The fan wheel and motor of an air conditioner run in three rubber rings, and each ring needs its front half held. The axis is horizontal. The ring measures 44 mm outside, 30 mm bore and 10 mm wide. Its rear half already lies in a tower 22 mm wide, in a seat of 21 mm radius; the tower's front face passes through the axis. Screw bosses for 3.5 mm tapping screws stand in that face, 31 mm above and below the axis.

Shoulders of 36 mm diameter sit right beside the ring and must not be touched. The ring should be squeezed by 10 to 20% of its wall, and must not creep along the axis. The motor weighs 0.75 kg and gives 20 W at up to 1,200 rpm. Three per unit make 600,000 a year.

At 20 W and 1,200 rpm the torque is only 20 / 126 = 0.16 N·m, so the squeeze on the rubber sets the shape. The groove has the tower's radius, 21 mm. It presses the ring's 7 mm wall by 1 mm, or 14%.

The groove is 10 mm wide, and lips of 19.5 mm radius on both sides keep the ring from creeping. They clear the 18 mm radius shoulders by 1.5 mm.

I mould the cap in ABS, which is stiff enough to keep the squeeze. It is a saddle 16 mm wide with 2.4 mm over the groove, and two flat feet 3 mm thick with 4 mm holes at ±31 mm. It parts at its flat seat, with the saddle on the core, so the tool needs no slides. It is symmetrical, so it can't be fitted the wrong way round.

The model, in OpenSCAD:

```openscad
// Cradle cap.

$fn = 96;

WALL = 2.4;
DRAFT = 0.6;
SLOPE = tan(DRAFT);
CLEAR = 4;
MOUNT_W = 10;
SADDLE_R = 21;
LIP_R = 19.5;
CAP_SCREW = 31;
CAP_T = 3;

r = SADDLE_R + WALL;
end = CAP_SCREW + 7;
eps = 0.01;

// The outer arc runs through (-CAP_T, -r), (-r, 0) and (-CAP_T, r)
arc_y = CAP_T * CAP_T / (2 * (r - CAP_T));
arc_r = r + arc_y;
arc_a = atan2(r, -CAP_T - arc_y);
arc_n = $fn / 2;

// Side view (y, z), drawn out wider than the cap
module side() {
    rotate([90, 0, 90])
        linear_extrude(height = 20, center = true)
            polygon(concat(
                [[0, -end], [-CAP_T, -end]],
                [for (i = [0 : arc_n])
                    let (a = 360 - arc_a - i * (360 - 2 * arc_a) / arc_n)
                    [arc_y + arc_r * cos(a), arc_r * sin(a)]],
                [[-CAP_T, end], [0, end]]
            ));
}

// Both ends lean in by the draft towards the front, from 16 wide at y = 0
back = 5;
front = -30;

module draft() {
    linear_extrude(height = 2 * (end + 5), center = true)
        polygon([
            [-8 - SLOPE * back, back],
            [-8 - SLOPE * front, front],
            [8 + SLOPE * front, front],
            [8 + SLOPE * back, back]
        ]);
}

// The saddle: a seat for the mount between two lips
module lips() {
    rotate([0, 90, 0])
        cylinder(r = LIP_R, h = 22, center = true);
}

module seat() {
    rotate([0, 90, 0])
        cylinder(r = SADDLE_R, h = MOUNT_W, center = true);
}

module screws() {
    for (z = [-CAP_SCREW, CAP_SCREW])
        translate([0, eps, z])
            rotate([90, 0, 0])
                cylinder(d = CLEAR, h = CAP_T + 2 * eps);
}

difference() {
    intersection() {
        side();
        draft();
    }
    lips();
    seat();
    screws();
}
```
